A robot's claw has a lower jaw made of two equal fingers, 62 mm apart inside, that turn about one axis and reach 160 mm to their tips; 50 a year are needed. On one side the finger sits on a hub with a 25.9 mm spigot and four M4 screws on a 42 mm circle; on the other it carries a gearmotor with an equal spigot and four M6 screws on a 48 mm circle, turned 6.5° from the line to the tip, towards the back. A round tie joins the fingers with M6 screws, 84 mm towards the tip and 52 mm to the back. The upper jaw passes only 2 mm outside, and a stalled motor can put 312 N on one tip, outdoors and in mud.

I make one finger that fits both sides, rather than two kinds: it has both screw patterns, and whichever isn't used stays empty. They lie at least 15 mm apart, centre to centre, so enough metal remains between them. A flat plate is then all it takes, laser-cut from 6 mm 6061-T6, tapped M4 and countersunk.

The countersinks are needed because the upper jaw passes 2 mm away, where no screw head could stand out. Only the tie's screws may keep raised heads, as the upper jaw never comes within 30 mm of them. A 78 mm disc surrounds the axis and holds both circles.

From there the finger hooks round to its tip, which leaves a hollow for the package behind the tip. The finger is weakest where it leaves the disc, about 29 mm deep. A force of 312 N at the tip, about 125 mm further out, bends it with 39 N m, or about 46 MPa, far below the alloy's yield. The thickness therefore serves the countersinks and sideways knocks more than the grip.

The part in OpenSCAD (millimetres):

```openscad
// Lower prong. Drilled for both sides: the right one takes a hub, the left one the jaw's gearmotor.

$fn = 96;
eps = 0.01;

CLEAR_M6 = 6.6;  // clearance hole
CSK_HEAD = 2.24;  // ISO 10642: head over thread
CSK_SINK = 0.1;  // how far the head lies under the face
JAW_MOTOR_ANGLE = 164;
CASE_PCD = 48;
PRONG_T = 6;
PRONG_R = 39;
PRONG_L = 160;
LOWER_ANGLE = -54.5;
LOWER_BRIDGE = [84, 52];
JAW_HUB_D = 25.9;
JAW_HUB_PCD = 42;

function polar(r, angle) = r * [cos(angle), sin(angle)];

function ring_of(count, diameter, start = 0) =
    [for (k = [0 : count - 1]) polar(diameter / 2, start + 360 * k / count)];

// Points of the arc from a through b to c, without c itself.
function arc(a, b, c, steps = 48) =
    let (
        turn = atan2(cross(b - a, c - b), (b - a) * (c - b)),
        chord = c - a,
        centre = (a + c) / 2 + [-chord.y, chord.x] / (2 * tan(turn)),
        v = a - centre
    )
    [for (k = [0 : steps - 1])
        let (t = 2 * turn * k / steps)
        centre + [v.x * cos(t) - v.y * sin(t), v.x * sin(t) + v.y * cos(t)]];

// Round holes in a profile.
module holes(diameter, points) {
    for (p = points)
        translate(p) circle(d = diameter);
}

// A clearance hole for a countersunk screw, down from its mouth at the origin.
module countersunk(thread, clear, depth) {
    head_r = CSK_HEAD * thread / 2 + CSK_SINK;
    translate([0, 0, -depth - eps])
        cylinder(d = clear, h = depth + 2 * eps);
    translate([0, 0, -head_r])
        cylinder(r1 = 0, r2 = head_r + eps, h = head_r + eps);
}

case_screws = ring_of(4, CASE_PCD, 45 + LOWER_ANGLE - JAW_MOTOR_ANGLE);

module outline() {
    polygon(concat(
        [[76, 31], [30, 0], [0, 0], [18, 27]],
        arc([92, 76], [134, 51], [PRONG_L + 1, 1.5]),
        [[PRONG_L + 1, 1.5]],
        arc([PRONG_L - 1, 0], [133, 25], [108, 38]),
        arc([108, 38], [91, 38], [76, 31])
    ));
    circle(PRONG_R);
}

module prong() {
    difference() {
        linear_extrude(PRONG_T)
            difference() {
                outline();
                holes(JAW_HUB_D + 0.2, [[0, 0]]);
                holes(4, ring_of(4, JAW_HUB_PCD, 45));
                holes(CLEAR_M6, [LOWER_BRIDGE]);
            }
        for (p = case_screws)
            translate([p.x, p.y, PRONG_T])
                countersunk(6, CLEAR_M6, PRONG_T);
    }
}

prong();
```
